Cover the top of a parcel drone against rain and a 15 m/s airstream. Datum: centre, arm plane, nose toward −y.

- Supports: four posts, tops at z 41.5, at (±160, ±24); blocks at z −7 with faces leaning inward 3°, at y −189.8 (x ±34) and y 210.8 (x ±50).
- Arms leave 30°, 90° and 150° either side of the nose: 41 wide, ±21.5 high to radius 196, then 32 round. Side arms carry clamps 39 wide, 28 high there.
- The battery, 160 × 235, centred at y 5, lifts straight out; its top is at z 92.5, its handle at 101.5.
- A flat 200 × 342 lid closes above it, hooked into the front at x ±49 and held by two keepers behind and eight 6 mm magnets round the opening.
- Below z −21.5, a 120 wide bracket leaves at the front. Cargo runners, ±116 wide, pass at the rear.
- Add a 12 mm button and a 3 mm nose cable.

Fifty a year; no steel moulds.

Fifty large covers a year suit vacuum forming over a shop-made tool. I choose ASA for sun and rain, with a 1.5 mm wall. Walls lean 3° so the skin leaves its tool, which also matches the blocks, and outer edges are rounded by 6 mm.

Two low lobes reach out over the side posts, while the middle rises over the battery. The deck falls 5.4° toward the rear. Its hatch is 168 × 280 mm, so the pack passes with 4 mm a side.

Arm notches, bracket gap and runner gap are routed open to the lower rim, and the cover lifts off without touching the arms. The nose cable has a slot to the rim for the same reason. Left bare, the notches would let driven rain in. In a 15 m/s airstream that would miss the brief: the front notches stand 6 mm open on each side of the arm and 10 mm above it. I therefore ask the arms' designer for a collar of soft closed-cell foam on each arm, glued to the arm and slit where an antenna lead runs in along it, so that the cover closes on it and still lifts off. It is cut 1 mm larger than its notch at the sides and top, but ends below at z −21.5: any lower, the rear collars would block the cargo runners. Along the arm it spans the cover's curved wall: radius 192 to 218 in front, 184 to 196 at the side, where the clamp begins, and 226 to 242 behind. Without the collars the cover is not fit for rain. The 6 mm slot below the nose cable would let rain in too, so it is taped over once the cover is on, and the tape is peeled off before the cover is lifted.

The holes over the posts take shoulder washers with a 4.2 mm barrel, which let the plastic grow. In 30 K, ASA grows 0.7 mm more than the aluminium frame over the 320 mm between the posts. Holes of 4.5 mm would give only 0.3 mm, which is used up in 13 K, so they are 5 mm, which gives 0.8 mm. The remaining holes serve the wall blocks, the lid and the button, and eight of 3 mm hold the skin down for routing; the lid's magnets, glued on the rim, then close them.

CAD program (FreeCAD, mm):

```python
"""Shell."""

import math
import FreeCAD as App
import Part
from FreeCAD import Vector

CLEAR = {2.5: 2.9, 3: 3.4, 4: 4.5, 6: 6.6}  # ISO 273, medium
LEAD_IN = 0.5
ARM_ANGLES = [270 - bearing for bearing in range(30, 360, 60)]  # rotors 1 to 6, clockwise from the nose
FRONT, SIDE, REAR = (0, 5), (1, 4), (2, 3)
ROOT_SQUARE = 40
PLATE_T = 1.5
PLATE_IN = ROOT_SQUARE / 2
PLATE_OUT = PLATE_IN + PLATE_T
SHELL_POSTS, SHELL_POST_H = [(x, y) for x in (-160, 160) for y in (-24, 24)], 20
BLOCK_Z = -7
BLOCK_FRONT, BLOCK_REAR = (-34, 34), (-50, 50)
WALL, EDGE = 1.5, 6
PLAN = [(113, -187, 26), (125, -58, 55), (189, -27, 16), (189, 27, 16), (128, 56, 45), (134, 208, 34)]  # the shell's core from above: x, y, corner radius
PLAN_Z, SHELL_LOW, SHELL_DRAFT = -40, -32, 3  # the front wall leans in with the draft
LOBE_TOP = PLATE_OUT + SHELL_POST_H + WALL
HUMP = [(119, LOBE_TOP - EDGE, 20), (99, 135)]
BROW_Y, BROW_Z, BROW_LEAN, DECK_SLOPE = -177, 114, 10, 5.4
SIDE_NOTCH, FRONT_NOTCH, REAR_NOTCH, TAIL_GAP = (195, 52, 28), (212, 44, 26), (240, 39, 19), 226  # distance from the middle, width and top; against rain the arm notches need foam collars on the arms, down to z -21.5
HATCH, HATCH_Y, HATCH_R = (168, 280), 166, 12  # battery hatch, from the brow
LID_T = 2
LID_TAIL = 32
GASKET_GAP = 2
MAGNET_OUT = 11
TOOLING_HOLE = 3  # the shell is screwed down by these for routing, and the rim magnets close them
BUTTON_AT = (88, 42)
NOSE_LEAD_AT, NOSE_LEAD_HOLE, NOSE_LEAD_SLOT = (54, -6), 8, 6  # open to the rim: the shell lifts off the nose's loom, and tape closes the slot
HOOKS = (-49, 49)
HOOK_T = 1
HOOK_DROP = 21
TOE_HOLE = 5
KEEPERS = (-56, 56)
KEEPER_SCREWS = [(-5, 4), (5, 4)]
SHELL_SCREW_HOLE = 5  # 0.8 wider than the washers' barrels: the skin is free to grow
BRACKET_W = 120


def at(x, y, z=0, up=Vector(0, 0, 1)):
    """A place whose z points along up."""
    return App.Placement(Vector(x, y, z), App.Rotation(Vector(0, 0, 1), up))


def outline(corners, inset=0):
    """A wire anticlockwise through corners (x, y), or (x, y, radius) where they are rounded, moved inward by inset."""
    points = [Vector(c[0], c[1], 0) for c in corners]
    bends = []
    for i, corner in enumerate(corners):
        point = points[i]
        u = (point - points[i - 1]).normalize()
        v = (points[(i + 1) % len(points)] - point).normalize()
        left_u, left_v = Vector(-u.y, u.x, 0), Vector(-v.y, v.x, 0)
        point = point + (left_u + left_v) * (inset / (1 + left_u.dot(left_v)))
        if len(corner) == 3:
            radius = corner[2] - inset if u.cross(v).z > 0 else corner[2] + inset
            half = u.getAngle(v) / 2
            reach = radius * math.tan(half)
            middle = point + (v - u).normalize() * (radius * (1 / math.cos(half) - 1))
            bends.append((point - u * reach, middle, point + v * reach))
        else:
            bends.append((point,))
    edges = []
    for i, bend in enumerate(bends):
        if len(bend) == 3:
            edges.append(Part.Arc(*bend).toShape())
        edges.append(Part.LineSegment(bend[-1], bends[(i + 1) % len(bends)][0]).toShape())
    return Part.Wire(edges)


def both_sides(half):
    return [*half, *[(-c[0], *c[1:]) for c in reversed(half)]]


def hanging(length, width, height, place):
    """A box below the middle of its top face."""
    return Part.makeBox(length, width, height, Vector(-length / 2, -width / 2, -height)).transformed(place.toMatrix())


AHEAD = Vector(0, -1, 0)
BLOCKS = [at(x, PLAN[0][1]) for x in BLOCK_FRONT] + [
    App.Placement(Vector(x, PLAN[-1][1], 0), App.Rotation(Vector(0, 0, 1), 180)) for x in BLOCK_REAR]


def leaning(a, b, lean):
    """The facet through the edge a to b that faces to the right of it, leant inward at the top by lean."""
    run = (b - a).normalize()
    out = run.cross(Vector(0, 0, 1)).normalize()
    normal = out * math.cos(math.radians(lean)) + out.cross(run) * math.sin(math.radians(lean))
    return App.Placement(a, App.Rotation(run, normal.cross(run), normal, "ZXY"))


def grown(core, by):
    return core.makeOffsetShape(by, 0.0001, inter=True, join=0)


BROW, DECK = [leaning(Vector(0, BROW_Y, BROW_Z), Vector(1, BROW_Y, BROW_Z), lean) for lean in (BROW_LEAN, 90 + DECK_SLOPE)]
FRONT_WALL = leaning(Vector(0, PLAN[0][1], PLAN_Z), Vector(1, PLAN[0][1], PLAN_Z), SHELL_DRAFT) * at(0, 0, EDGE)
REAR_WALL = leaning(Vector(0, PLAN[-1][1], PLAN_Z), Vector(-1, PLAN[-1][1], PLAN_Z), SHELL_DRAFT) * at(0, 0, EDGE)
BUTTON = REAR_WALL * at(BUTTON_AT[0], BUTTON_AT[1] - PLAN_Z)
NOSE_LEAD = FRONT_WALL * at(NOSE_LEAD_AT[0], NOSE_LEAD_AT[1] - PLAN_Z)
DECK_TILT = App.Rotation(Vector(1, 0, 0), -DECK_SLOPE)
NOSE_SLOT = App.Placement(NOSE_LEAD.Base, DECK_TILT)
BLOCK_FACE = leaning(Vector(0, 0, PLAN_Z), Vector(1, 0, PLAN_Z), SHELL_DRAFT) * at(0, 0, EDGE - WALL)
WALL_SCREW = BLOCK_FACE * at(0, BLOCK_Z - PLAN_Z, WALL)
BROW_FOLD = math.radians(90 - BROW_LEAN + DECK_SLOPE)
DECK_MOUTH = DECK * at(0, HATCH_Y, EDGE)
HOOK_Z = EDGE + GASKET_GAP + LID_T + HOOK_T


def brow_y(z):
    """The brow's outer face at that height over the deck's core."""
    return (z * math.cos(BROW_FOLD) - EDGE) / math.sin(BROW_FOLD)


def magnet_points(mouth, out=MAGNET_OUT):
    x, y = mouth[0] / 2 + out, mouth[1] / 2 + out
    return [(0, -y), (0, y), *[(s * x, n * (mouth[1] / 2 - HATCH_R)) for s in (-1, 1) for n in (-1, 0, 1)]]


HATCH_MAGNETS = magnet_points(HATCH)
KEEPER_PLACES = [DECK_MOUTH * at(x, HATCH[1] / 2 + LID_TAIL + LEAD_IN) for x in KEEPERS]
TOE_Z = HOOK_Z - HOOK_DROP + HOOK_T / 2
NOTCHES = [(ARM_ANGLES[k], *size) for arms, size in ((FRONT, FRONT_NOTCH), (SIDE, SIDE_NOTCH), (REAR, REAR_NOTCH)) for k in arms] + [
    (270, EDGE - PLAN[0][1], BRACKET_W + 2, -PLATE_OUT + 1), (90, PLAN[-1][1] + EDGE, TAIL_GAP, -PLATE_OUT)]


def notch_place(way, distance, top):
    """The middle of a notch's top edge, x outward. The notches are routed square to the deck."""
    turn = App.Rotation(Vector(0, 0, 1), way)
    return App.Placement(turn.multVec(Vector(distance, 0, top)), DECK_TILT * turn)


def shell_core():
    height = BROW_Z - PLAN_Z + 15
    low = outline(both_sides(PLAN))
    high = outline(both_sides(PLAN), height * math.tan(math.radians(SHELL_DRAFT)))
    low.translate(Vector(0, 0, PLAN_Z))
    high.translate(Vector(0, 0, PLAN_Z + height))
    core = Part.makeLoft([low, high], True, True)

    hump = Part.Face(outline(both_sides([(220, PLAN_Z - 10), (220, LOBE_TOP - EDGE), *HUMP])))
    hump.rotate(Vector(0, 0, 0), Vector(1, 0, 0), 90)
    hump.translate(Vector(0, -300, 0))
    core = core.common(hump.extrude(Vector(0, 600, 0)))

    for facet in (DECK, BROW):
        core = core.cut(Part.makeBox(1000, 1000, 500, Vector(-500, -500, 0)).transformed(facet.toMatrix()))
    return core.Solids[0]


def make_shell():
    core = shell_core()
    outside, inside = grown(core, EDGE), grown(core, EDGE - WALL)
    shell = outside.cut(inside)
    shell = shell.cut(hanging(1000, 1000, 100, at(0, 0, SHELL_LOW)))
    for way, distance, wide, top in NOTCHES:
        shell = shell.cut(hanging(100, wide, 90, notch_place(way, distance, top)))
    shell = shell.cut(hanging(NOSE_LEAD_SLOT, 20, 40, NOSE_SLOT))

    x, y = HATCH[0] / 2, HATCH[1] / 2
    hatch = Part.Face(outline(both_sides([(x, HATCH_Y - y, HATCH_R), (x, HATCH_Y + y, HATCH_R)])))
    shell = shell.cut(hatch.extrude(Vector(0, 0, 2 * EDGE)).transformed(DECK.toMatrix()))

    for place, hole in SHELL_HOLES:
        shell = shell.cut(Part.makeCylinder(hole / 2, 6, Vector(0, 0, -5)).transformed(place.toMatrix()))
    return shell


SHELL_HOLES = [*[(at(x, y, LOBE_TOP), SHELL_SCREW_HOLE) for x, y in SHELL_POSTS], *[(block * WALL_SCREW, CLEAR[3]) for block in BLOCKS],
               *[(DECK * at(x, brow_y(TOE_Z), TOE_Z, AHEAD), TOE_HOLE) for x in HOOKS], *[(keeper * at(x, y), 2.5) for keeper in KEEPER_PLACES for x, y in KEEPER_SCREWS],
               *[(DECK_MOUTH * at(x, y), TOOLING_HOLE) for x, y in HATCH_MAGNETS], (BUTTON, 12.2), (NOSE_LEAD, NOSE_LEAD_HOLE)]

result = make_shell()
Part.show(result)
```
